We need the first reduction wheel of a small servo, 20,000 a year. A 9-tooth motor pinion drives it: module 0.25, 25° pressure angle, shifted outward by 0.15 module, centres 6.625 mm apart. The ratio is 44:9. At stall the tooth force is 5 N; free running is about 3,000 rpm, in grease.

The wheel must be fixed for good to a finished steel pinion of 10 teeth, module 0.3, 25°, shifted outward by 0.15 module, 3.69 mm over the tips, with its lower end flush.

Take the wheel's underside as z = 0. A thrust flange 4 mm across lies at z = -0.05 and the fixed deck at z = -0.2. The next wheel turns at z = 1.85. Low inertia and low noise matter.

5 N on a module 0.25 tooth 1.6 mm wide is 5 / (1.6 x 0.25) = 12.5 MPa before the form factor, which roughly doubles it. Acetal carries that, and it is light and quiet. I mould the wheel straight round the steel pinion, whose own teeth then key it against turning; no press fit has to hold in plastic.

The wheel has 44 teeth, shifted inward by 0.15 to keep the centres at 6.625 mm. The moulded teeth are thinned by 0.04 mm for backlash, and their roots have 0.07 mm radii against cracking. A face of 1.6 mm leaves 0.25 mm below the next wheel.

The deck is only 0.2 mm away, so a gate mark on the underside could rub. The gate therefore sits in a well 2 mm across and 0.5 mm deep, centred 3.5 mm out, clear of the thrust flange.

CAD program (CadQuery, mm):

```python
"""First wheel."""

import math
import cadquery as cq


class Gear:
    def __init__(self, module, teeth, shift, angle=20):
        self.module, self.teeth, self.shift, self.angle = module, teeth, shift, angle


EDGE_R = 0.15
FIRST_WHEEL = Gear(0.25, 44, -0.15, 25)
FIRST_PINION = Gear(0.3, 10, 0.15, 25)
BACKLASH, PLASTIC_BACKLASH, PLASTIC_ROOT_R = 0.015, 0.04, 0.07  # taken off each gear's teeth; the moulded teeth have round roots
GATE_X, GATE_WELL_D, GATE_WELL_H = 3.5, 2, 0.5  # a well under the first wheel keeps its gate's vestige off the deck


def pitch_r(gear):
    return gear.module * gear.teeth / 2


def tip_r(gear):
    return pitch_r(gear) + gear.module * (1 + gear.shift)


def root_r(gear):
    return pitch_r(gear) - gear.module * (1.25 - gear.shift)


FIRST_FACE = 1.6


def polar(r, degrees):
    return r * math.cos(math.radians(degrees)), r * math.sin(math.radians(degrees))


def half_tooth(gear, r, thinner=BACKLASH):
    """Half of the angle that an involute tooth spans at radius r."""
    alpha = math.radians(gear.angle)
    there = math.acos(min(1, pitch_r(gear) * math.cos(alpha) / r))
    at_pitch = (math.pi / 2 + 2 * gear.shift * math.tan(alpha) - thinner / gear.module) / gear.teeth
    return math.degrees(at_pitch + math.tan(alpha) - alpha - math.tan(there) + there)


def toothed(gear, thinner=BACKLASH):
    """A gear's outline, with one tooth on +x."""
    tip, root, step = tip_r(gear), root_r(gear), 360 / gear.teeth
    foot = max(root, pitch_r(gear) * math.cos(math.radians(gear.angle)))
    middle = (2 * foot + tip) / 3
    at_foot, at_middle, at_tip = [half_tooth(gear, r, thinner) for r in (foot, middle, tip)]
    outline = cq.Workplane("XY").moveTo(*polar(root, -at_foot))
    for k in range(gear.teeth):
        a = k * step
        if foot > root:
            outline = outline.lineTo(*polar(foot, a - at_foot))
        outline = (
            outline.threePointArc(polar(middle, a - at_middle), polar(tip, a - at_tip))
            .threePointArc(polar(tip, a), polar(tip, a + at_tip))
            .threePointArc(polar(middle, a + at_middle), polar(foot, a + at_foot))
        )
        if foot > root:
            outline = outline.lineTo(*polar(root, a + at_foot))
        outline = outline.threePointArc(polar(root, a + step / 2), polar(root, a + step - at_foot))
    return outline.close()


def corners_at(wire, r):
    return [v for v in wire.Vertices() if abs(math.hypot(*v.toTuple()[:2]) - r) < 1e-4]


def first_wheel_outline():
    outline = toothed(FIRST_WHEEL, thinner=PLASTIC_BACKLASH).val()
    outline = outline.fillet2D(PLASTIC_ROOT_R, corners_at(outline, root_r(FIRST_WHEEL)))
    return cq.Workplane("XY").add(outline).toPending()


def gate_well():
    return cq.Workplane(
        obj=cq.Solid.makeCone(GATE_WELL_D / 2, GATE_WELL_D / 2 - EDGE_R, GATE_WELL_H, pnt=cq.Vector(GATE_X, 0, 0))
    )


result = (
    first_wheel_outline()
    .extrude(FIRST_FACE)
    .cut(toothed(FIRST_PINION).extrude(FIRST_FACE))  # moulded round its pinion's teeth
    .cut(gate_well())
)
```
